- Bearing and backbone of one small roller on a mecanum wheel; 72,000 a year.
- It turns on a fixed steel pin, 3 mm thick, greased with silicone-PTFE grease.
- It sits between two plastic lugs whose faces are 44.8 mm apart, and must not bind there in damp air.
- A soft tread is moulded round it, centred on its length: 40.6 mm long, 19 mm thick in the middle, 14.2 mm at the ends. The tread must not creep off sideways, and the core has to close the tread's mould at both ends.
- Loads: 57 N across the pin, 18 N along it.
- Speed: about 1,400 rpm when the robot runs sideways at 1 m/s.
- Dry rooms, some dust.

At 1,400 rpm a 3 mm pin slides at only 0.22 m/s, so the core can be its own bearing. PA6 runs well on greased steel and moulds cheaply at 72,000 a year.

The bore is 3.3 mm, leaving 0.3 mm for grease and swelling. Overall length is 44.0 mm, which leaves 0.8 mm between the lugs, because nylon grows as it takes up moisture. Only a raised ring at each end, 5.2 mm across and 0.2 mm high, touches a lug, so end thrust rubs at a small radius.

Between the ends the core narrows to 8 mm, which gives the tread its thickness. Shoulders of 12 mm near both ends lock the tread lengthways. They stand out 0.4 mm beyond it, so its mould can close on them. Collars of 10.8 mm finish the ends. The waist means that the mould opens sideways, with slides for the bore.

The model, in CadQuery:

```python
"""Roller core."""

import cadquery as cq

TREAD_L = 40.6
COLLAR_D, COLLAR_L, CORE_L, SHOULDER_D, SHOULDER_H = 10.8, 3, 43.6, 12, 0.4
CORE_D = 8
CORE_BORE = 3.3
THRUST_D = 5.2
THRUST_H = 0.2

end, neck, bore = CORE_L / 2, CORE_L / 2 - COLLAR_L, CORE_BORE / 2
step, face = TREAD_L / 2 + SHOULDER_H, end + THRUST_H
half = [(CORE_D / 2, neck), (SHOULDER_D / 2, neck), (SHOULDER_D / 2, step), (COLLAR_D / 2, step), (COLLAR_D / 2, end), (THRUST_D / 2, end), (THRUST_D / 2, face),
        (bore + THRUST_H, face), (bore, end)]
core = (
    cq.Workplane("XZ")
    .polyline(half + [(r, -z) for r, z in half[::-1]])
    .close()
    .revolve(360, (0, 0, 0), (0, 1, 0))
)

result = core
```
